Holds a roller under the upper run of a robot's rubber track, and sets the track's tension. Datum: the roller's axis where it meets the hull's side; z outward, y up.

- Roller 30 across and 34 long, centred at z 28.
- Its pin comes from outside: head 14 across, seated at z 49; 8 mm journal; M6 thread from z 1 to 10.75.
- The hull has two M4 threads, 41.5 and 51 mm below the axis with the roller in its normal place. The roller must move from 4 mm down to 17 mm up, and lock there.
- A wheel of 69.5 radius turns beside it, about an axis 77 mm to one side and 62.5 below.
- Another track runs at z 57.5.
- If the robot rolls over, its 170 N may rest on one roller.
- Mud and water; 400 a year.

The roller needs support at both ends, because its middle is 28 mm from the hull. So the bracket is a fork with a 34.5 mm gap, milled from 6061. The outer prong guides the pin's 8 mm journal; the inner one takes its M6 thread.

Below the fork a tail 8 mm thick lies on the hull. One slot, 4.5 mm wide, runs over both screws, with its end centres 30.5 mm apart. That is the 9.5 mm between the screws plus 21 mm of travel.

The neighbouring wheel leaves 77 − 69.5 = 7.5 mm beside the axis. The tail is 11 mm wide, so 2 mm stays free.

Rolled over, 170 N × 28 mm = 4.8 N m bends the tail. Beside the slot 6.5 mm of width remains, which gives about 69 MPa, a quarter of the yield. The eye is 20 mm across, well inside the roller's outline, so it never touches the belt.

The part in CadQuery (millimetres):

```python
"""Roller bracket."""

import cadquery as cq

HULL_HALF = 80
POCKET_R = 6.5
TRACK_STATION = 108
TRACK_WIDTH = 46
ROLLER_RISE = 62.5
ROLLER_LENGTH = 34
BRACKET_SCREWS = (11.5, 21)
BRACKET_SHIFT = (-4, 17)
BRACKET_TAIL = 8
CLEARANCE = {2: 2.4, 2.5: 2.9, 3: 3.4, 4: 4.5, 5: 5.5, 6: 6.6}


def both(half):
    return -half, half


ROLLER_ENDS = [TRACK_STATION - HULL_HALF + z for z in both(ROLLER_LENGTH / 2 + 0.25)]
BRACKET_REACH = TRACK_STATION + TRACK_WIDTH / 2 - HULL_HALF
BRACKET_SLOT = [y - ROLLER_RISE - shift for y, shift in zip(BRACKET_SCREWS, BRACKET_SHIFT[::-1])]


def make_roller_bracket():
    """A fork about the roller's axis, with a slotted tail; it lies on the hull at z = 0."""
    eye, half, drop, (low, high) = 20, 5.5, 32.5, BRACKET_SLOT
    neck = cq.Workplane("XY").center(0, -drop / 2).rect(2 * half, drop).extrude(BRACKET_REACH)
    bracket = cq.Workplane("XY").circle(eye / 2).extrude(BRACKET_REACH).union(neck)
    corners = cq.selectors.BoxSelector((-half - 1, -eye / 2, 1), (half + 1, -7, BRACKET_REACH - 1))
    bracket = bracket.edges("|Z").edges(corners).fillet(8)
    bracket = bracket.edges("|Z").edges("<Y").fillet(3)

    tail = (
        cq.Workplane("XY")
        .center(0, (low - half - eye) / 2)
        .rect(2 * half, half - low - eye)
        .extrude(BRACKET_TAIL)
        .edges("|Z")
        .fillet(3)
    )
    slot = (
        cq.Workplane("XY")
        .center(0, (low + high) / 2)
        .slot2D(high - low + CLEARANCE[4], CLEARANCE[4], 90)
        .extrude(BRACKET_TAIL)
    )
    pocket = (
        cq.Workplane("YZ")
        .center((7 - drop + eye) / 2, sum(ROLLER_ENDS) / 2)
        .rect(eye - 7 + drop, ROLLER_ENDS[1] - ROLLER_ENDS[0])
        .extrude(eye, both=True)
        .edges("|X")
        .fillet(POCKET_R)
    )
    bracket = bracket.union(tail).cut(slot).cut(pocket)

    bracket = (
        bracket.faces(">Z")
        .workplane(origin=(0, 0, BRACKET_REACH))
        .pushPoints([(0, 0)])
        .cboreHole(8, 14.5, 2, 8)
    )
    screw_hole = (
        cq.Workplane("XZ", origin=(0, 4.5 - drop, BRACKET_REACH))
        .polyline([(0, 0), (2, 0), (2, -8), (0, -8 - 0.3 * 4)])
        .close()
        .revolve(360, (0, 0), (0, 1))
    )
    axle_hole = cq.Workplane("XY").circle(6 / 2).extrude(ROLLER_ENDS[0])
    return bracket.cut(screw_hole).cut(axle_hole)


result = make_roller_bracket()
```
